Between the two bending joints of a robot hand's little finger sits a bone, 28 mm from joint to joint. At each joint it holds the end of a rubber strip, 12 mm wide and 2 mm thick, that slopes 3 degrees forward toward the joint and is pressed on from the front by a clamp with two M2 screw holes at ±3.5 mm across and 5.9 mm from the joint. A 0.7 mm tendon with up to 50 N, and 75 N for a second as it speeds up, passes 5 mm in front of the strips' middle plane and bends at both ends as the joints close to 90 and 80 degrees; an elastic thread of 0.8 mm runs up the back. A soft sleeve with an opening of 11 × 10.2 mm is pulled over it. The finger mustn't fold backward. Dry room, five a year.

The strips need 8.1 mm of seat at each end, which leaves 11.8 mm of full section between them. At the seats only the back of the bone goes on, as a sloping shelf behind the strip. The screws come through it from behind with sunk heads, so nothing stands out under the sleeve.

The shelves end 0.25 mm short of each joint. With an equal gap on the neighbour, the backs meet 0.5 / 4.2 = 0.12 rad, or about 7 degrees, past straight, and that is the stop against folding backward.

The tendon has a straight 1.4 mm bore whose ends open in trumpets of 2 mm radius, so it never bends over a sharp plastic edge. A groove in the back takes the elastic thread. The section is 12 × 11.2 mm, which stretches the sleeve by 0.5 mm all round, and shallow side notches let it sink in. PLA, printed lying on its back, puts the layers along the finger.

The model, in CadQuery:

```python
"""Second link short."""

import math
import cadquery as cq

CLEAR_2 = 2.2
SINK_2 = 3.8
TENDON_WAY = 1.4
FLARE_R = 2
BONE_W, BONE_FRONT, BONE_BACK, BONE_ROUND = 12, 7, 4.2, (4.5, 0.6)
SKIN_FRONT = 10
GRIP_DEPTH = 0.6
FLEX_T = 2
REST_BEND = 6  # of each joint: the flexure is flat, and each of its seats slopes by half of this
SEAT, MOUTH, BACK_GAP = 8.1, 8.4, 0.25  # from a joint to its seat's end, and to the mouth of the flexor's hole
CLAMP_AT = 5.9
CLAMP_X = 3.5
CLAMP_T = 4
CLAMP_SCREW = 8
FLEXOR_Y = -5
SECOND_SHORT = 28


def block(x, y, z):
    """A box between two values on each axis."""
    return (
        cq.Workplane("XY")
        .box(x[1] - x[0], y[1] - y[0], z[1] - z[0], centered=False)
        .translate((x[0], y[0], z[0]))
    )


def flare(d=TENDON_WAY, radius=FLARE_R, turn=50):
    """The trumpet at the mouth of a tendon's hole, in which it may bend by turn."""
    wall = [
        (d / 2 + radius * (1 - math.cos(a)), radius * (math.sin(math.radians(turn)) - math.sin(a)))
        for a in (math.radians(turn * k / 2) for k in range(3))
    ]
    return (
        cq.Workplane("XZ", origin=(0, FLEXOR_Y, MOUTH))
        .moveTo(*wall[0])
        .threePointArc(wall[1], wall[2])
        .lineTo(wall[2][0], -radius / 2)
        .lineTo(0, -radius / 2)
        .lineTo(0, wall[0][1])
        .close()
        .revolve(360, (0, 0), (0, 1))
    )


def bone(length):
    """A digit's section: round in front, nearly square behind."""
    return (
        block((-BONE_W / 2, BONE_W / 2), (-BONE_FRONT, BONE_BACK), (BACK_GAP, length - BACK_GAP))
        .edges("|Z and <Y")
        .fillet(BONE_ROUND[0])
        .edges("|Z and >Y")
        .fillet(BONE_ROUND[1])
    )


def flexure_seat():
    """The sloping shelf that carries a flexure's end, with its countersunk screw holes."""
    seat = block((-BONE_W, BONE_W), (-SKIN_FRONT, FLEX_T / 2), (-1, SEAT))
    head = CLAMP_SCREW - CLAMP_T - FLEX_T / 2
    screw = (
        cq.Workplane("XY")
        .polyline([
            (0, head - BONE_BACK),
            (CLEAR_2 / 2, head - BONE_BACK),
            (CLEAR_2 / 2, head - (SINK_2 - CLEAR_2) / 2),
            (SINK_2 / 2, head),
            (SINK_2 / 2, head + BONE_BACK),
            (0, head + BONE_BACK),
        ])
        .close()
        .revolve(360, (0, 0), (0, 1))
    )
    for x in (-CLAMP_X, CLAMP_X):
        seat = seat.union(screw.translate((x, 0, CLAMP_AT)))
    return seat.rotate((0, 0, 0), (1, 0, 0), -REST_BEND / 2)


def grip(z, side):
    """A notch in one side of a bone."""
    inner, outer = BONE_W / 2 - GRIP_DEPTH, BONE_W / 2 + 0.4
    return (
        cq.Workplane("XZ", origin=(0, 3, 0))
        .polyline([(side * outer, z - 2), (side * inner, z - 1), (side * inner, z + 1), (side * outer, z + 2)])
        .close()
        .extrude(5.4)
    )


def thread_groove(z0, z1):
    return block((-0.6, 0.6), (BONE_BACK - 1, BONE_BACK + 1), (z0, z1))


def second_link(length):
    link = bone(length)
    for tool in (flexure_seat(), flare()):
        link = link.cut(tool).cut(tool.mirror("XY", (0, 0, length / 2)))
    link = link.cut(cq.Workplane("XY", origin=(0, FLEXOR_Y, 0)).circle(TENDON_WAY / 2).extrude(length))
    for side in (-1, 1):
        link = link.cut(grip(length / 2, side))
    return link.cut(thread_groove(0, length))


result = second_link(SECOND_SHORT)
```
